Design one of two identical guides that tie a lifting rod loosely to the beam it pushes.

The rod is 20 mm thick and vertical. A 6 mm cross pin passes through it, and the pin's centre is your datum. The rod's flat nose is 10 mm above the pin and bears on the beam's flat underside, so your part must not carry the lifting load. The beam is 1.5 mm stainless, and your part is fixed under it.

On lowering, the rod must be able to sink 80 mm away from a blocked beam. Spacers on the pin reach 20 mm to each side of the rod's centre. The pin's head and washer may start 22 mm out. Between its front and rear legs, the beam's underside is flat from 23 mm in front of the pin's centre to 12.8 mm behind it.

If the safety sensing fails, the motor can pull with 500 N, shared by both guides. The air is steamy and greasy. Make 4,000 a year.

The pin needs a long vertical slot and the beam needs a flat face to weld to, which makes an L of bent sheet. It is 1.5 mm 304 stainless, like the beam, so it spot welds well and stands steam.

The upright is 25 mm wide and lies between 20.5 and 22 mm from the rod's centre, just outside the spacers. Its flange turns outward, away from the rod, with 13.5 mm of flat for the welds.

The slot is 6.3 mm wide. It begins 0.5 mm above the pin's working position, so the nose meets the beam and the pin stays unloaded. It ends 80.5 mm below.

Under the slot 6.3 mm of metal remains. With 250 N on each guide, two shear faces of 6.3 x 1.5 mm see about 13 MPa. The flange works much harder, because the pull hangs beside its welds. With 6 mm spots along the middle of the flat, the lever to their near edge is 6 mm, and 250 N x 6 mm on a section of 25 x 1.5 mm gives about 160 MPa. Annealed 304 yields at 205 MPa or more, so the flange holds, but the spots must sit no further out. The lower corners are rounded to 6 mm. Laser and press brake make it with a single bend.

The model, in CadQuery:

```python
"""Fork cheek. The beam rests on the rod's nose, and two cheeks under it guide the rod's pin, which is their origin."""

import cadquery as cq

ROD_NOSE = 10
CLEVIS_W = 25
PIN_HOLE = 6.3
BEAM_T = 1.5  # bent with an inside radius of one thickness
FORK_W, FORK_SLOT = 44, 80  # the rod only pushes: over the last 80 of closing it cannot pull on a trapped finger

x = FORK_W / 2
cheek = (
    cq.Workplane("XZ")
    .moveTo(x, -FORK_SLOT - 10)
    .lineTo(x, ROD_NOSE - 2 * BEAM_T)
    .tangentArcPoint((BEAM_T, BEAM_T))
    .lineTo(x + 15, ROD_NOSE - BEAM_T)
    .lineTo(x + 15, ROD_NOSE)
    .lineTo(x + BEAM_T, ROD_NOSE)
    .tangentArcPoint((-2 * BEAM_T, -2 * BEAM_T))
    .lineTo(x - BEAM_T, -FORK_SLOT - 10)
    .close()
    .extrude(CLEVIS_W / 2, both=True)
    .edges("|X").edges("<Z").fillet(6)
)
slot = (
    cq.Workplane("YZ")
    .center(0, -FORK_SLOT / 2)
    .slot2D(FORK_SLOT + 1 + PIN_HOLE, PIN_HOLE, 90)
    .extrude(x)
)

result = cheek.cut(slot)
```
